Warm air from a pump's motor has to be drawn along the shaft and thrown out at a grille in front of the shaft's end, and this fan does it at 1,450 rpm. The shaft is 12 mm with a flat 5.5 mm from its axis; measured from the shaft's end, the mouth of the casing, 78 mm wide and round in its lower half, lies 5.5 mm back, a counterweight turns 28 mm back, and nothing may stand more than 3 mm forward. The air can reach about 65 °C, and 3,000 fans are needed a year.

Air arrives from behind and must leave at the rim, so this is a radial fan: nine straight blades, 14 mm high, behind a closed 2 mm face. The face keeps it from drawing air back through the grille. At 72 mm across the face stays 3.5 mm in front of the casing's mouth; the blades, 70 mm across, leave 4 mm at the sides and below in the mouth, and stand partly out of it. Straight blades work in either direction of turning and leave the mould with a straight pull. They start 1.5 mm thick and thin slightly with draft.

Acetal is springy enough for a press fit. The 11.8 mm bore grips the shaft over 8 mm, a flat in it takes the torque, and a wider mouth leads the shaft in. The plastic relaxes when warm, so the 17 mm hub is left plain outside, clear of the blades, for a spring ring. The face stands 2 mm past the shaft's end.

CAD program (CadQuery, mm):

```python
"""Fan. A plain dish in front, with radial blades behind it.

Z points forward along the shaft from the front of the face; the shaft's end is at Z = -2.
"""

import cadquery as cq

SHAFT_D = 12
SHAFT_FLAT = 5.5
FAN_D = 72
FAN_T = 2
FAN_RIM = 4
BLADES, BLADE_T, BLADE_H, BLADE_ROOT, FAN_HUB_D, FAN_HUB_L, FAN_SEAT, FAN_GRIP = 9, 1.5, 14, 14, 17, 12, 8, 0.1


def fan_hub():
    """The hub under the face, with the bore that grips the shaft."""
    seat_end = -FAN_T - FAN_SEAT
    hub = (
        cq.Workplane("XZ")
        .polyline([
            (0, -FAN_T),
            (FAN_HUB_D / 2, -FAN_T),
            (FAN_HUB_D / 2 - 0.1, -FAN_HUB_L),
            (SHAFT_D / 2 + 0.5, -FAN_HUB_L),
            (SHAFT_D / 2 + 0.1, seat_end),
            (0, seat_end),
        ])
        .close()
        .revolve(360, (0, 0, 0), (0, 1, 0))
    )
    flat = cq.Workplane("XY", origin=(0, SHAFT_FLAT, seat_end)).box(
        SHAFT_D, 2, FAN_SEAT, centered=(True, False, False)
    )
    seat = (
        cq.Workplane("XY", origin=(0, 0, seat_end))
        .circle(SHAFT_D / 2 - FAN_GRIP)
        .extrude(FAN_SEAT)
        .cut(flat)
    )
    return hub.cut(seat)


def fan_dish(under):
    """The fan's rounded face, or what lies so far under it."""
    return (
        cq.Workplane("XY", origin=(0, 0, -FAN_RIM))
        .circle(FAN_D / 2 - under)
        .extrude(FAN_RIM - under, taper=2)
        .faces(">Z")
        .edges()
        .fillet(FAN_RIM - 0.5 - under)
    )


blade_l = FAN_D / 2 - BLADE_ROOT - 1
blades = (
    cq.Workplane("XY", origin=(0, 0, -FAN_T))
    .polarArray(BLADE_ROOT + blade_l / 2, 0, 360, BLADES)
    .rect(blade_l, BLADE_T)
    .extrude(-BLADE_H, taper=0.7)
)

result = fan_dish(0).cut(fan_dish(FAN_T)).union(blades).union(fan_hub())
```
